Our dinosaur's mouth stands open at child height, so its teeth get looked at closely and touched. Please design the right half of the upper row as something that can be glued into the foam skull in one go.

The skull has a flat seat for it, open downward. With x forward and y outward from a datum in the head's middle plane, the line of the teeth runs through (76, 91), (133, 80), (195, 63), (235, 45) and (259, 25) to (269, 0), where the left half meets it. The seat's outer wall stands 7.8 mm outside that line, and its rear wall runs straight across at x = 77.4.

The closing jaw can press a hand against a tip with 15 N, from any side. The teeth should be uneven, as in a real animal, and up to about 55 mm long. One per figure, 40 a year, indoors.

Twelve loose teeth would mean twelve glued joints in soft foam, each easy to pull out. I join them on one gum strip, 15 mm wide and 8 mm deep, which spreads the glue over the whole seat and leaves 0.3 mm to its outer wall. An end square to the slanting line of the teeth would run 2.8 mm into the seat's rear wall, toward the mouth. So strip and first root are cut off at x = 78. The cut leans back by 2°, to leave the first tooth's tip whole, and along the strip it clears the wall by 0.3 to 0.6 mm.

The teeth vary from 18 to 48 mm in length, and 40 sets a year don't pay for a mould with such shapes. Printing in PA12 powder does them all at once without supports, and the nylon is tough and takes dye.

The line is 224 mm long, so the teeth stand 18.7 mm apart. Their roots are 19 × 12 mm ovals and just merge. Each tooth leans back 4 mm toward its point. The tips are blunt, 7.6 × 4.8 mm, and their edges are rounded to 1 mm, for this mouth closes on children's hands. A point of 1.9 × 1.2 mm would be too sharp: 15 N on 1.8 mm² is 8.4 MPa, and even an adult's hand hurts from about 2 MPa. The flat that remains on the blunt tip, 5.6 × 2.8 mm, presses with 1.2 MPa. 15 N sideways on the tip of the longest tooth gives about 4 MPa some 14 mm from its end, and less than 3 MPa at its root.

CAD program (build123d, mm):

```python
"""Right upper teeth."""

import functools
from build123d import *

UPPER_ROW = [(76, 91), (133, 80), (195, 63), (235, 45), (259, 25), (269, 0)]  # the line of the teeth, from the back to the middle
UPPER_TEETH = [18, 22, 30, 42, 36, 38, 32, 36, 34, 38, 42, 48]  # lengths along one side
TOOTH = [(0, 1), (0.35, 0.92), (0.7, 0.58), (1, 0.4)]  # share of its length, share of its width; the tip is blunt, to spare a child's hand
TIP_EDGE = [(1, 0), (0.5, 0.13), (0.13, 0.5), (0, 1)]  # below the tip, in from its side: a rounding of 1 mm
TOOTH_WIDTH, TOOTH_THICKNESS, TOOTH_RAKE = 19, 12, 4
GUM_WIDTH, GUM_DEPTH = 15, 8
BACK_END = Plane(Location((78, 0, 0), (0, 88, 0)))  # clear of the seat's rear wall; it leans back, past the first tooth's tip


def both_sides(line):
    """A line that ends in the middle plane, continued along the other side."""
    return [*line, *((x, -y) for x, y in line[-2::-1])]


def gum_line(row, shift):
    """The line of a tooth row, moved outward by shift."""
    curve = Edge.make_spline([Vector(*p) for p in both_sides(row)])
    return [curve @ (k / 16) + (curve % (k / 16)).rotate(Axis.Z, 90) * shift for k in range(17)]


def tooth_row(row, lengths):
    """The teeth of one jaw on their gum strip, points up."""
    curve, count = Edge.make_spline([Vector(*p) for p in both_sides(row)]), 2 * len(lengths)
    with BuildPart() as teeth:
        with BuildSketch():
            with BuildLine():
                outer, inner = Spline(*gum_line(row, GUM_WIDTH / 2)), Spline(*gum_line(row, -GUM_WIDTH / 2))
                Line(outer @ 0, inner @ 0)
                Line(outer @ 1, inner @ 1)
            make_face()
        extrude(amount=GUM_DEPTH)
        for k, length in enumerate(lengths + lengths[::-1]):
            root, way = curve @ ((k + 0.5) / count), curve % ((k + 0.5) / count)
            sections = [(*share, 0, 0) for share in TOOTH[:-1]] + [(*TOOTH[-1], *edge) for edge in TIP_EDGE]
            for up, wide, below, inset in sections:
                with BuildSketch(Plane(root + Vector(-TOOTH_RAKE * up**2, 0, GUM_DEPTH + length * up - below), x_dir=way)):
                    Ellipse(TOOTH_WIDTH / 2 * wide - inset, TOOTH_THICKNESS / 2 * wide - inset)
            loft(ruled=True)
    return teeth.part


@functools.cache
def make_right_upper_teeth():
    with BuildPart() as half:
        add(tooth_row(UPPER_ROW, UPPER_TEETH))
        split(bisect_by=Plane.XZ, keep=Keep.BOTTOM)  # the upper row is in halves, to fit the printer
        split(bisect_by=BACK_END)
    return half.part


result = make_right_upper_teeth()
```
